A wheeled palletizing station stands on a welded deck frame. This member runs along each long side and joins the rear beam to the front foot.

- Datum: the rear beam's front face. Three cross members, 100 mm high, meet the inner side, centred 475, 915 and 1,535 mm ahead.
- The deck plate lies on top and a foot pad underneath, so the height is 100 mm.
- A levelling foot's M20 stem comes up 1,673 mm ahead, 11 mm inward of the member's centreline, and rises up to 75 mm above its underside when the foot is raised.
- The outer side lies against a sheet skirt, whose corner bend begins at 1,737 mm.
- Worst load: 1.9 kN up at the foot, 758 mm beyond the nearest pedestal support.
- Indoors, on damp factory floors. 240 a year, for left and right.

The member is a long beam with plain joints, so I saw it from 100 × 100 × 4 mm S235 square tube, which welds readily to the frame. The foot's load gives 1,900 × 758 = 1.44 kN m. Over a section modulus of 45,900 mm³, with the corners rounded, that is 31 MPa, and the end rises about 0.6 mm.

The length is 1,735 mm, which stops 2 mm short of the skirt's bend, so the tube can lie flat against the skirt.

A 24 mm hole gives the M20 stem 2 mm of room all round. It is drilled through floor and roof alike, 11 mm off centre. Turned over, the same tube then serves the other side, and the shop keeps one piece and one drilling jig. The outer edges of the sawn ends are broken by 0.4 mm.

The model, in CadQuery:

```python
"""Side tube, drawn on end: z runs ahead from the rear beam's front face, x points inward from the centreline, and y runs between floor and roof."""

import cadquery as cq

BREAK = 0.4  # of the cut edges that a hand meets
DECK_REAR = -855
DECK_HALF = 380
TUBE = 100
TUBE_WALL = 4
SKIRT_T = 3.04
BEAM_W = 160
BEAM_FRONT = DECK_REAR + BEAM_W
SIDE_Y, SIDE_END = DECK_HALF - SKIRT_T - TUBE / 2, 1040
FRONT_FOOT = (978, 316)


def rounded_bar(w, h, radius, length):
    return cq.Workplane("XY").box(w, h, length, centered=(True, True, False)).edges("|Z").fillet(radius)


def side_tube_holes():
    """Through floor and roof, so that one tube serves on either side"""
    return (
        cq.Workplane("XZ")
        .center(SIDE_Y - FRONT_FOOT[1], FRONT_FOOT[0] - BEAM_FRONT)
        .circle(24 / 2)
        .extrude(TUBE, both=True)
    )


SIDE_LENGTH = SIDE_END - BEAM_FRONT
w = TUBE
h = TUBE
wall = TUBE_WALL
length = SIDE_LENGTH

radius = 1.5 * wall
result = (
    rounded_bar(w, h, radius, length)
    .faces("<Z or >Z")
    .edges()
    .chamfer(BREAK)
    .cut(rounded_bar(w - 2 * wall, h - 2 * wall, radius - wall, length))
    .cut(side_tube_holes())
)
```
